Between the body of a survey drone and the deck that closes it, rain must be kept out to IP45, and the deck is lifted for service. The body's rim is about 2.5 mm wide and follows a line that is the same left and right of the midline, with corners at x, y (radius) of -128, 34 (8); -76, 78 (8); -40, 54 (20); 36, 54 (20); 66, 78 (8) and 124, 36 (8) mm. Twelve screws pull the 2.5 mm plastic deck onto hard bosses that hold it 1.4 mm above the rim, and 15,000 seals are needed a year.

The gap is fixed at 1.4 mm by the bosses, so the seal only has to fill it without lifting a thin deck between its screws. Solid rubber would push too hard for that. Closed-cell foam is soft and doesn't soak up water. A 2 mm sheet is squeezed by 0.6 mm, or 30%, which leaves room for some warp in rim and deck.

The ring is 3 mm wide, slightly more than the rim, and overhangs it by about 0.2 mm outside and 0.3 mm inside, so a small error in laying it still covers the rim. It is one closed loop with no joint to leak. A steel-rule die cuts it from flat sheet in one stroke, and the rounded corners suit the bent rule.

The rim is flat and has no groove, so a plain ring, limp as it is, could slip off while it is laid or when the deck is lifted. The foam therefore has a self-adhesive underside that sticks to the rim, which is wiped clean first. The backing paper is cut along with the foam and peeled off as the ring is laid. The top stays bare, so that the deck comes away freely.

CAD program (CadQuery, mm):

```python
"""Deck gasket."""

import cadquery as cq

FOAM_T = 2  # closed-cell sheet, self-adhesive on the underside (z = 0) only
PLAN = [(-128, 34, 8), (-76, 78, 8), (-40, 54, 20), (36, 54, 20), (66, 78, 8), (124, 36, 8)]  # left half: x, y, corner radius
FRAME_WALL = 3


def outline(points):
    """A polygon; a third number rounds that corner."""
    corners = [p[:2] for p in points]
    sketch = cq.Sketch().polygon(corners + corners[:1])
    for x, y, r in points:
        sketch.reset().vertices(cq.NearestToPointSelector((x, y, 0))).fillet(r)
    return sketch.reset()


def mirrored(half):
    return half + [(x, -y, r) for x, y, r in half[::-1]]


edge = mirrored(PLAN)
width = FRAME_WALL
thickness = FOAM_T

seal = (
    cq.Workplane("XY")
    .placeSketch(outline(edge))
    .extrude(thickness)
    .faces(">Z")
    .wires()
    .toPending()
    .offset2D(-width)
    .cutBlind(-thickness)
)

result = seal
```
